A shaker table's deck needs a solid outer edge between its corner castings. Datum: table centre and top face.

- Deck edge at 1,074.6 mm radius, 23 mm thick; a side panel with the same outer radius begins right below it.
- The castings bound the piece at 46.7° to each side of its middle. Their own lip carries the edge on.
- Four upright bars, 15.9 mm across, end against its underside at 1,088 mm radius, 7.5 and 22.5° to each side. An M8 rod inside each bar pulls it tight from below, and nothing may show on top.
- It is welded to aluminium and shaken at 9 g with the table.
- Welding moves the deck by up to 3 mm. The table's top is then milled flat, this edge with it; the deck has 8 mm of stock for that.
- The outer radius may not pass 1,115 mm.
- 24 a year are needed.

A section 25.4 mm square once milled does three jobs. It covers the 23 mm deck edge and laps 2.4 mm over the side panel, which leaves a corner for the weld. It is wide enough to seat the bars: 15.9 mm bars centred at 1,088 mm reach 1,096 mm, and the ring ends at 1,100 mm. It is also deep enough for blind threads.

The ring is 6061-T6, the deck's alloy, so the two weld well. A straight strip is cut from 25.4 mm plate and rolled to radius, which wastes far less plate than cutting the arc whole. The outer fibre stretches by 12.7 / 1,087 = 1.2%.

Four M8 threads, 15 mm deep, are cut from below with a bottoming tap, in holes drilled 18 mm deep. The drill point ends 20 mm up, and 2.4 mm of metal stays over it at worst, where welding has lifted the ring by 3 mm. Threads 18 mm deep would take 21.1 mm of drilling. Their drill point would stop 2.2 mm under the top face, and milling a lifted ring would cut 0.8 mm into the hole.

The strip is cut 33.4 mm high, which gives its top the deck's 8 mm of stock. At 25.4 mm, a ring that welding has pulled down by 3 mm would stay that far below the milled face. The model below shows the ring as it is welded in, with its stock above the finished top face at z = 0.

CAD program (FreeCAD, mm):

```python
"""Edge ring."""

from math import cos, radians, sin, tan

import FreeCAD as App
import Part
from FreeCAD import Vector

TABLE_R = 1100
RING = 25.4
STOCK = 8  # above the finished top face, milled off with the deck's after welding
BARS = (7.5, 22.5)
BAR_R = 1088
BLOCK_ANGLE = 13.3
DECK_R = TABLE_R - RING
RIM_ANGLE = 120 - 2 * BLOCK_ANGLE
PITCH = {4: 0.7, 5: 0.8, 6: 1, 8: 1.25, 10: 1.5, 12: 1.75, 16: 2, 20: 2.5, 24: 3}
Z = Vector(0, 0, 1)
BOTH = (1, -1)


def polar(r, angle, z=0):
    return Vector(r * cos(radians(angle)), r * sin(radians(angle)), z)


def tapped(at, size, depth, drilled):
    r = round(size - PITCH[size] + 0.01, 1) / 2
    thread = Part.makeCylinder(size / 2, depth + 0.5, Vector(0, 0, -0.5))
    drill = Part.makeCylinder(r, drilled)
    point = Part.makeCone(r, 0, r / tan(radians(59)), Vector(0, 0, drilled))
    return thread.multiFuse([drill, point]).removeSplitter().translated(at)


def sector(inner, outer, start, end, z=0):
    """A part of a ring, between two angles."""
    middle = (start + end) / 2
    a, b, c = [polar(outer, angle, z) for angle in (start, middle, end)]
    d, e, f = [polar(inner, angle, z) for angle in (end, middle, start)]
    edges = [
        Part.Arc(a, b, c).toShape(),
        Part.LineSegment(c, d).toShape(),
        Part.Arc(d, e, f).toShape(),
        Part.LineSegment(f, a).toShape(),
    ]
    return Part.Face(Part.Wire(edges))


BAR_PLACES = [polar(BAR_R, side * angle, -RING) for angle in BARS for side in BOTH]
# Welding may lift the ring by 3 before its top is milled; 2.4 then stays over the drill points
RING_HOLES = [tapped(p, 8, 15, drilled=18) for p in BAR_PLACES]

ring = sector(DECK_R, TABLE_R, -RIM_ANGLE / 2, RIM_ANGLE / 2, -RING).extrude(Z * (RING + STOCK))
result = ring.cut(RING_HOLES)
Part.show(result)
```
